Three gears in an aircraft gearbox turn on fixed axles, all the same: 120 a year.

Zero is the joint face between the aluminium cover and the case; positive points into the case. The cover has a 12 mm hole, 10.5 mm deep. The case has a boss with its face at 21.2 mm and a 12 mm hole, 11 mm deep. Between them the gear runs on two ball bearings of 12 mm bore, at 7 to 13 mm and 15 to 21 mm. Their inner rings are 15.8 mm outside, and nothing fixed may rub on the rest of the bearing.

Gears and axles stand on the cover while the case is lowered over them. The worst load is a brief 8.3 kN, square to the axle at mid-gear, when the machine meets a stop. The gearbox holds oil.

Both ends are supported, so the axle is a short beam. With 8.3 kN at 14 mm between faces 21.2 mm apart, the moment is 8,300 × 14 × 7.2 / 21.2 = 39 N m. On a 12 mm diameter that gives 233 MPa. Toughened 42CrMo4 takes it as sold. The inner rings don't turn on the axle, so it needs no hard surface.

One end is 12.03 mm and is pressed 10 mm into the cover, so the axle stands by itself during assembly. The other end is 11.96 mm and slips into the case as it comes down. It stops 1.2 mm short of the hole's floor, so it can't hold the joint open.

A 15.5 mm collar from 0 to 7 mm sets the gear's height. It is smaller than the inner ring's 15.8 mm, so it touches nothing that turns. The case's boss limits the bearings on the far side, with 0.2 mm of float.

The whole piece is turned from bar and oiled.

CAD program (build123d, mm):

```python
"""Gear axle."""

import math
from collections import namedtuple
from build123d import *

Step = namedtuple("Step", "d to d_end pitch ground")  # one length of a turned piece, up to the station "to"
Turned = namedtuple("Turned", "start outside inside edge", defaults=((), 0.5))


def plain(d, to):
    return Step(d, to, d, 0, False)


SLIP = 0.04  # off a shaft that slips in
PRESS = 0.03  # on a shaft that is pressed in
HUB_FROM, HUB_TO = 7, 21
SHAFT, SHOULDER = 12, 15.5
GEAR_AXLE = Turned(-10, [plain(SHAFT + PRESS, 0), plain(SHOULDER, HUB_FROM), plain(SHAFT, HUB_TO), plain(SHAFT - SLIP, 31)], (), 0.3)


def side_of(start, steps):
    """The corners (radius, station) along one side of a turned piece."""
    points = []
    for step in steps:
        points += [(step.d / 2, start), (step.d_end / 2, step.to)]
        start = step.to
    return points


def outline_of(turned):
    """The half section of a turned piece, anticlockwise, with its square outer corners broken."""
    inside = side_of(turned.start, turned.inside) or [(0, turned.start), (0, turned.outside[-1].to)]
    ring = side_of(turned.start, turned.outside) + inside[::-1]
    ring = [Vector(p) for p, before in zip(ring, ring[-1:] + ring) if math.dist(p, before) > 1e-6]
    ring = [b for a, b, c in zip(ring[-1:] + ring, ring, ring[1:] + ring[:1]) if (b - a).normalized().dot((c - b).normalized()) > -0.999 and not (a.X == b.X == 0 == c.X)]
    points = []
    for a, b, c in zip(ring[-1:] + ring, ring, ring[1:] + ring[:1]):
        come, go = b - a, c - b
        size = min(turned.edge, 0.4 * come.length, 0.4 * go.length)
        if b.X > 0 and size > 0.12 and come.normalized().cross(go.normalized()).Z > 0.99:
            points += [b - come.normalized() * size, b + go.normalized() * size]
        else:
            points.append(b)
    return [(p.X, p.Y) for p in points]


def half_section(turned):
    with BuildSketch(Plane.XZ) as half:
        Polygon(*outline_of(turned), align=None)
    return half.sketch


def turned_piece(turned, *cuts):
    """A turned piece, less the features that are cut into it afterwards."""
    with BuildPart() as piece:
        revolve(half_section(turned), Axis.Z)
        for cut in cuts:
            add(cut, mode=Mode.SUBTRACT)
    return piece.part


result = turned_piece(GEAR_AXLE)
```
